This part joins two hydraulic actuators in a robot's wrist: the yaw housing behind it and the roll unit that carries the tool in front. Datum: centre of the yaw housing's flat foot, x toward the tool, z along the yaw axis.

- The foot has M10 threads at y ±54, z ±63 and 10 mm dowels at y ±29.
- The roll unit ends in a flange 132 mm across and 32 thick. Eight M8 screws on a 116 mm circle, from 22.5°, stand 12 mm out of its rear face.
- An angle sensor 37 mm across and 16 long is held here, still and concentric, starting 2 mm inside that rear face. Its 5 mm lead leaves toward +y by an M8 gland.
- A sensor bracket stands at z = 92: M8 at x 28, y ±19; a 6 mm dowel at x 28, y 31.
- The payload of 400 kg hangs 141 mm beyond the rear face. Oil adds 14.5 kN to each M8 screw.
- Every millimetre of length costs lifting torque.
- Ten yearly.

Length is what hurts, so I sink the roll unit's whole 32 mm flange into the block. Only a 15 mm floor stays between the two actuators, and the block is 47 mm long.

The floor does three jobs. It takes the eight M8 screws, with 12 mm of thread each. The payload's 400 × 9.81 × 0.141 = 553 Nm adds at most 4 × 553 / (8 × 0.116) = 2.4 kN to a screw, so the worst carries about 17 kN, and 7075-T6 holds that in 12 mm. The floor also holds the sensor in a 37 mm seat 14 deep, and is reamed for the foot's dowels. With the lead's hole alone, the sensor couldn't go in with its lead on: it fills the seat, and the hole meets the seat's side 3.6 mm below the floor's front face. So that face has a slot over the hole, 7 mm wide and 10.5 deep, at z = 11 from the seat out to y = 25. The lead is threaded through the hole first, and comes down the slot as the sensor is pushed home.

The block is 136 × 184 mm, milled from plate in two set-ups. Its height brings the top to the sensor bracket and gives the M10 screws room outside the 132.2 mm bore. They pass through the full length. The width is kept small, which leaves only 1.9 mm of wall at the sides of the bore. I accept that and provide two M3 threads for a guard plate on one side.

CAD program (build123d, mm):

```python
"""Roll mount."""

import math
from types import SimpleNamespace as Sizes
from build123d import *

PITCH = {3: 0.5, 4: 0.7, 5: 0.8, 6: 1, 8: 1.25, 10: 1.5, 12: 1.75, 16: 2, 20: 2.5, 24: 3}  # ISO 261
CLEAR = {3: 3.4, 4: 4.5, 5: 5.5, 6: 6.6, 8: 9, 10: 11, 12: 13.5, 16: 17.5, 20: 22}  # ISO 273 medium
HEAD = {3: 5.5, 4: 7, 5: 8.5, 6: 10, 8: 13, 10: 16, 12: 18, 16: 24, 20: 30}  # ISO 4762
LEAD_IN = 0.5
DOWEL_PLAY = 0.1
DOWEL_GRIP = {6: 0.02, 8: 0.03, 10: 0.03, 12: 0.03}
YAW_UNIT = Sizes(name="Yaw", vanes=2, shaft=60, bore=96, outside=132, chamber=120, pilot=18, flange=32, circle=116, screw=8, tap=25, screws=8, phase=22.5,
                 vane=16, seat=20, corner=3.5, dowel=10, dowel_r=39.5, dowel_l=24, bearing=(68, 20), foot=72, cap_dowels=(0, 135, 225),
                 gallery=4.5, thrust=85, recess=4, washer=5, shim=65, collar=(5, 16, 44))
ROLL_UNIT = Sizes(name="Roll", vanes=1, shaft=60, bore=96, outside=132, chamber=26, pilot=18, flange=32, circle=116, screw=8, tap=25, screws=8, phase=22.5,
                  vane=16, seat=20, corner=3.5, dowel=8, dowel_r=40.5, dowel_l=20, bearing=(68, 20), foot=72, cap_dowels=(180,),
                  gallery=4.5, thrust=85, recess=15, washer=3, shim=65, collar=(5, 16, 44))
GLAND = 8
RESOLVER_D = 37
RESOLVER_H = 16
YAW_FOOT_SCREWS = [(y, z) for y in (-54, 54) for z in (-63, 63)]
FOOT_DOWELS = [(-29, 0), (29, 0)]
LARGE_CYLINDER = Sizes(name="Large", bore=80, tube=95, thread=95, nose=92, rod=36, stud=24, stud_l=32, pin=40, bush=44, eye_r=33, eye_w=40, cap_eye_w=80,
                       cap_eye_r=31, neck=38, floor=62, block=108, lug=56, piston=40, stroke=252, stop=0, spare=12, piston_seal=(4.2, 5.5), relief_r=0.8)
# stop: the length of a tube on the rod, which ends the stroke
ELBOW_CYLINDER = Sizes(name="Large", bore=80, tube=95, thread=95, nose=92, rod=36, stud=24, stud_l=32, pin=40, bush=44, eye_r=33, eye_w=40, cap_eye_w=80,
                       cap_eye_r=31, neck=38, floor=62, block=108, lug=56, piston=40, stroke=183, stop=35, spare=61, piston_seal=(4.2, 5.5), relief_r=0.8)
LARGE = Sizes(shoulder=(465, -220), lug=(-158, -116), upper=1010, fore=650, wrist=195, gap=65, frame=22, fork=45, pin=50, bush=55, collar=65, keeper=62,
              shoulder_pin=(508, 74), elbow_pin=(482, -42), fore_eye=(122, -20), boss=60, nose=56, cylinder=LARGE_CYLINDER, elbow_cylinder=ELBOW_CYLINDER,
              spacers=[(170, 88, 14), (410, 201, 9.5), (630, 238, 9.5), (700, 52, 0)], bridge=(832, 196, -34.5),
              cover_screws=[(172, 36), (175, -18), (516, 187), (568, -2), (725, 210), (875, 106), (843, 34)],
              yoke=(85, 105), cheek=(62, 20), yoke_arm=(56, 26), rebate=4, mount=(47, 68, 92), stay=(76, 87, 113, 47, 38), stay_screw=(19, 90, 18.5),
              flange=Sizes(d=150, circle=122, screw=12, screws=12, flats=134, corner=32),
              pose=dict(base=0, shoulder=49, elbow=83, pitch=9, yaw=8), shoulder_range=(-49, 44), elbow_range=(-65, 34))
MOUNT_COVER_SCREWS = [(9, z) for z in (-10, 10)]
WAYS = {"+x": (1, 0, 0), "-x": (-1, 0, 0), "+y": (0, 1, 0), "-y": (0, -1, 0), "+z": (0, 0, 1), "-z": (0, 0, -1)}
CUT = Mode.SUBTRACT
HOLE_TABLE = []  # the holes of the pieces built so far, for the drilling cycles


def polar(r, angle):
    return r * math.cos(math.radians(angle)), r * math.sin(math.radians(angle))


def circle_of(d, count, phase=0, about=(0, 0)):
    return [(about[0] + u, about[1] + v) for u, v in (polar(d / 2, phase + 360 * k / count) for k in range(count))]


def facing(point, z, x=None):
    return Plane(point, x_dir=WAYS[x or ("+y" if z[1] == "x" else "+x")], z_dir=WAYS[z]).location


def spots(side, at, pairs):
    """Places on the face that looks toward side, their z out of the metal. They serve a hole and its screw alike."""
    return [facing({"x": (at, u, v), "y": (u, at, v), "z": (u, v, at)}[side[1]], side) for u, v in pairs]


def outline(*corners):
    """A face through corners (u, v), rounded corners (u, v, radius) and hubs, anticlockwise."""
    rows = [(*c, 0, 0)[:4] for c in corners]
    headings = [math.atan2(b[1] - a[1], b[0] - a[0]) - math.asin((b[3] - a[3]) / math.dist(a[:2], b[:2])) for a, b in zip(rows, rows[1:] + rows[:1])]
    turns = []
    for k, (u, v, radius, about) in enumerate(rows):
        come, go = (Vector(math.cos(h), math.sin(h)) for h in (headings[k - 1], headings[k]))
        back = radius * abs(math.tan((headings[k] - headings[k - 1]) / 2)) if radius else 0
        turns.append((Vector(u, v) - come * back + Vector(come.Y, -come.X) * about, Vector(u, v) + go * back + Vector(go.Y, -go.X) * about, come))
    with BuildSketch() as face:
        with BuildLine():
            for (start, end, come), (onward, _, _) in zip(turns, turns[1:] + turns[:1]):
                if (end - start).length > 1e-6:
                    TangentArc(start, end, tangent=come)
                if (onward - end).length > 1e-6:
                    Line(end, onward)
        make_face()
    return face.sketch


def oblong(u0, v0, u1, v1, r=0):
    return outline((u0, v0, r), (u1, v0, r), (u1, v1, r), (u0, v1, r))


def centred(width, height, r=0):
    return oblong(-width / 2, -height / 2, width / 2, height / 2, r)


def prism(sketch, axis, start, end, mode=Mode.ADD):
    """Extrudes a sketch along an axis; its u and v are the other two axes in the order x, y, z."""
    plane = {"x": Plane.YZ.offset(start), "y": Plane.XZ.offset(-start), "z": Plane.XY.offset(start)}[axis]
    faces = [face for each in (sketch if isinstance(sketch, list) else [sketch]) for face in (plane * each).faces()]
    extrude(faces, end - start, dir=WAYS["+" + axis], mode=mode)


def half_section(*profile):
    """The face through (r, z), (r, z, chamfer) and filleted corners that a round piece is revolved from."""
    points = []
    for k, row in enumerate(profile):
        here, beside = Vector(row[:2]), (profile[k - 1], profile[(k + 1) % len(profile)])
        points += [tuple(here + (Vector(p[:2]) - here).normalized() * row[2])[:2] for p in beside] if len(row) == 3 else [(*row[:2], *row[3:])]
    return Plane.XZ * outline(*points)


def turned(*profile, mode=Mode.ADD):
    revolve(half_section(*profile).faces(), Axis.Z, mode=mode)


def coned(d, pitch, following):
    """Whether a step of a hole is made by a twist drill, and ends in its cone; counterbores are flat."""
    return following[0] < d - 0.01 if pitch else len(following) > 2 and d - following[0] <= 1


def drilled(places, *steps, point=False, lead_in=0):
    """Holes of one or more steps (diameter, depth) or threads. A blind one ends in the drill's point; one with a lead-in is a fit, H7."""
    HOLE_TABLE.extend(Sizes(place=place, steps=steps, point=point, lead_in=lead_in) for place in places)
    profile, top, pitch = [(0, 0)], 0, None
    for (d, depth, *thread_pitch), following in zip(steps, [*steps[1:], None]):
        profile += [(d / 2, -top), (d / 2, -depth)]
        top = depth + (0.3 * (d - following[0]) if following and not thread_pitch and coned(d, pitch, following) else 0)
        pitch = thread_pitch
    if lead_in:
        profile[1:2] = [(profile[1][0] + lead_in, 0), (profile[1][0], -lead_in)]
    with BuildPart() as hole:
        turned(*profile, (0, -top - point * 0.3 * d))
    with Locations(*places):
        add(hole.part, mode=CUT)


def clearance(places, size, through, sink=0):
    drilled(places, *[(HEAD[size] + (1 if size < 12 else 2), sink)] * bool(sink), (CLEAR[size], through))


def threaded(size, depth, pitch=None):
    return size, depth, pitch or PITCH[size]


def core(size, pitch=None):
    return round(size - (pitch or PITCH[size]) + 0.01, 1)


def tapped(places, size, depth):
    drilled(places, threaded(size, depth), (core(size), depth + 2 * PITCH[size]), point=True)


def tapped_through(places, size, through, pitch=None):
    drilled(places, threaded(size, through, pitch))


def reamed(places, d, depth, blind=True, loose=False):
    """A dowel is pressed into one piece; the other is reamed a size larger, and comes off."""
    size = round(d + DOWEL_PLAY if loose else d - DOWEL_GRIP[d], 2)
    drilled(places, (size, depth + blind), *[(round(size - 0.1, 1), depth + 2)] * blind, point=blind, lead_in=0.3)


def cap_screws(unit):
    return circle_of(unit.circle, unit.screws, unit.phase)


def stay_screws(arm):
    return [(sum(arm.stay[1:3]) / 2, s * arm.stay_screw[0]) for s in (-1, 1)]


def stay_dowel(arm):
    return [(sum(arm.stay[1:3]) / 2, arm.stay_screw[0] + 12)]


def mount_floor(arm, roll):
    """How far the roll unit's rear face stands from the yaw unit's foot."""
    return arm.mount[0] - (roll.flange if arm is LARGE else 2)


def mount_gland(arm):
    x = RESOLVER_H / 2
    return spots("+y", arm.mount[1], [(x, 11)]) if arm is LARGE else spots("-z", -arm.mount[2], [(x, 0)])


arm = LARGE
yaw = YAW_UNIT
roll = ROLL_UNIT
foot_screws = YAW_FOOT_SCREWS
screw = 10
sink = 0

(length, wide, high), floor = arm.mount, mount_floor(arm, roll)
mouth = min(floor, RESOLVER_H + 1)
with BuildPart() as mount:
    prism(centred(2 * wide, 2 * high, 6), "x", 0, length)
    drilled(spots("+x", length, [(0, 0)]), (roll.outside + 0.2, length - floor))
    if mouth < floor:
        drilled(spots("+x", floor, [(0, 0)]), (roll.thrust + 8, floor - mouth))  # room for the thrust collar
    drilled(spots("+x", mouth, [(0, 0)]), (RESOLVER_D, mouth - 1), (RESOLVER_D - 4, mouth), lead_in=LEAD_IN)
    tapped_through(spots("+x", floor, cap_screws(roll)), roll.screw, floor)
    clearance(spots("+x", length, foot_screws), screw, length, sink)
    reamed(spots("-x", 0, FOOT_DOWELS), 10, mouth, blind=False, loose=True)
    tapped(spots("+z", high, [(x - yaw.foot, y) for x, y in stay_screws(arm)]), 8, arm.stay_screw[2])
    reamed(spots("+z", high, [(x - yaw.foot, y) for x, y in stay_dowel(arm)]), 6, 8, loose=True)
    if arm is LARGE:
        tapped(spots("-y", -wide, MOUNT_COVER_SCREWS), 3, 6)
        prism(oblong(5, 7.5, 25, 14.5, 3), "x", floor - 10.5, floor, CUT)  # lets the resolver's lead down to the gland's hole
    drilled(mount_gland(arm), threaded(GLAND, 8), (core(GLAND), (wide if arm is LARGE else high) - 10))

result = mount.part
```
